Design the piece that holds a drone arm's thin skin in place round its load-bearing tube, near the arm's inner end.

- Datum: the tube's axis at this piece's inboard face.
- Tube: 30 mm square outside, falling outboard by 4.5°. It must stay undrilled.
- Skin: two halves, 0.75 mm thick. Outside half widths are 22 mm at 25.4 mm below the axis, 38 mm at the seam 10.6 mm below it, and 26 mm at 29.3 mm above it. The roof is crowned by 3 mm more.
- Going outboard, the roof falls 1 in 10 and the underside 1 in 16.
- Load: air pressure and a hand gripping the arm; no flight load passes through the skin.
- Both halves of the skin are fitted after this piece is on the tube.
- Outdoors, -15 to 50 °C.
- 600 a year; every gram counts.

The tube and the skin slope differently, so the hole through this piece and its outer face aren't parallel. Powder printing in PA12 makes that shape directly, without a tool, and is light enough.

Only the two bonded surfaces need depth. The former is 6 mm long, but its web is just 1.2 mm thick. A 1 mm rim follows the skin and a 1 mm collar follows the tube, so both bonds get the full 6 mm while the space between is empty on one side.

The square hole is 30.3 mm wide, which leaves 0.15 mm of adhesive on each side of the tube and lets the former slide along it. The rim stands 0.1 to 0.3 mm inside the roof and underside for the same reason. On the sides the gap is wider, because the rim is cut back at the seam and is rounder than the skin at the roof's corners: it reaches 1.4 mm just above the seam and 0.8 mm at those corners. The skin's adhesive must therefore be a paste that fills 1.5 mm. The rim's outer face tapers with the roof and underside, so that the skin lies on the whole rim and not on one edge. Bonding also leaves the tube undrilled.

The model, in FreeCAD:

```python
"""Root former.

x runs outboard from the drone's centre and z up from the floor; the brief's datum, on the tube's axis, is at x = 530, z = 788.7.
The swivel is the arm's folding hinge, the band is the part of it that the skin's inner end meets, and the stub is the fixed piece inboard of it.
"""

import math
import FreeCAD as App
import Part
from FreeCAD import Vector


def outline(x, *corners):
    """A closed wire across the arm at x, through corners (y, z, radius)."""
    points = [Vector(x, y, z) for y, z, _ in corners]
    arcs = []
    for i, (_, _, radius) in enumerate(corners):
        point = points[i]
        back = (points[i - 1] - point).normalize()
        ahead = (points[(i + 1) % len(points)] - point).normalize()
        half = back.getAngle(ahead) / 2
        reach = radius / math.tan(half)
        middle = point + (back + ahead).normalize() * (radius / math.sin(half) - radius)
        arcs.append((point + back * reach, middle, point + ahead * reach))
    edges = []
    for i, arc in enumerate(arcs):
        edges.append(Part.Arc(*arc).toShape())
        edges.append(Part.LineSegment(arc[2], arcs[(i + 1) % len(arcs)][0]).toShape())
    return Part.Wire(edges)


SKIN = 0.75
CREASE_LAND = 1.3
BOND_LINE = 0.15


def level(x, low, crease, top, *widths):
    """An upright station of a shell: its bottom point, top point, the crease's share of the height, three half widths and the crown."""
    return (x, low, x, top, (crease - low) / (top - low), *widths)


# the former stands between the second and the third station
ARM_ROWS = [
    (449, 768, 424, 829, 0.5, 24, 41, 30, 0),
    level(520, 764, 778, 819, 22, 38, 26, 3),
    level(680, 754, 780, 803, 21, 36, 24, 3),
    level(715, 752, 780, 796, 21, 37, 25, 3),
]


def station(row, side):
    """A station's plane, with its origin on the crease and its y toward the upper (1) or lower (-1) half, and that half's corners: crease, edge, middle."""
    x0, z0, x1, z1, share, low, crease, top, crown = row
    along = Vector(x1 - x0, 0, z1 - z0)
    x_dir = Vector(0, 1, 0)
    y_dir = (along * side).normalize()
    plane = App.Placement(Vector(x0, 0, z0) + along * share, App.Rotation(x_dir, y_dir, x_dir.cross(y_dir)))
    high = along.Length * (1 - share if side > 0 else share)
    return plane, [Vector(crease, 0, 0), Vector(top if side > 0 else low, high, 0), Vector(0, high + crown * (side > 0), 0)]


def inset(stations, k, wall):
    """The corners of the room at station k: each facet moves in by the wall, and further where the skin runs aslant."""
    plane, corners = stations[k]
    to_local = plane.inverse()
    lines = []
    for i in (0, 1):
        along = (corners[i + 1] - corners[i]).normalize()
        inward = Vector(-along.y, along.x, 0)
        middle = (corners[i] + corners[i + 1]) * 0.5
        slants = []
        for other, c in (stations[k - 1], stations[k + 1]):
            step = to_local.multVec(other.multVec((c[i] + c[i + 1]) * 0.5)) - middle
            slants.append(min(math.hypot(1, step.dot(inward) / step.z), 2.2))
        slant = sum(slants) / len(slants)
        lines.append((corners[i] + inward * (wall * slant), along))
    (p, a), (q, b) = lines
    return [p - a * (p.y / a.y), p + a * ((q - p).cross(b).z / a.cross(b).z), q - b * (q.x / b.x)]


SPAR = 30
CHEEK_IN = SPAR / 2 + BOND_LINE
ARM_SPAR = App.Placement(Vector(425, 0, 797), App.Rotation(Vector(0, 1, 0), 4.5))
ARM_SPAR_L = 335
FORMER_X = 530  # where it stands along the arm
FORMER_L, FORMER_WEB, FORMER_RIM, FORMER_GAP = 6, 1.2, 1, 0.1


def former_slab(x, long, wall):
    """A slice of the room inside so thick a wall, between two stations that the skin joins straight."""
    wires = []
    for along in (x, x + long):
        share = (along - ARM_ROWS[1][0]) / (ARM_ROWS[2][0] - ARM_ROWS[1][0])
        halves = []
        for side in (1, -1):
            stations = [station(row, side) for row in ARM_ROWS]
            ends = [[stations[j][0].multVec(corner) for corner in inset(stations, j, wall)] for j in (1, 2)]
            halves.append([a + (b - a) * share for a, b in zip(*ends)])
        (crease, top, crown), (other, low, _) = halves
        right = [
            (abs(low.y), low.z, 8),
            (min(abs(crease.y), abs(other.y)) - CREASE_LAND / 2, crease.z, 4),
            (abs(top.y), top.z, 8),
        ]
        left = [(-y, z, r) for y, z, r in reversed(right)]
        wires.append(outline(along, *right, (0, top.z + 1.4 * (crown.z - top.z), 80), *left))
    return Part.makeLoft(wires, True, True)


def spar_box(half):
    """A square bar along the spar's axis, half as wide as 2 * half on each side of it."""
    box = Part.makeBox(2 * ARM_SPAR_L, 2 * half, 2 * half, Vector(-ARM_SPAR_L, -half, -half))
    return box.transformed(ARM_SPAR.toMatrix())


ring = former_slab(FORMER_X, FORMER_L, SKIN + FORMER_GAP)
room = former_slab(FORMER_X + FORMER_WEB, FORMER_L, SKIN + FORMER_GAP + FORMER_RIM)
room = room.cut(spar_box(CHEEK_IN + FORMER_RIM))
ring = ring.cut(room).cut(spar_box(CHEEK_IN))

result = ring
Part.show(result)
```
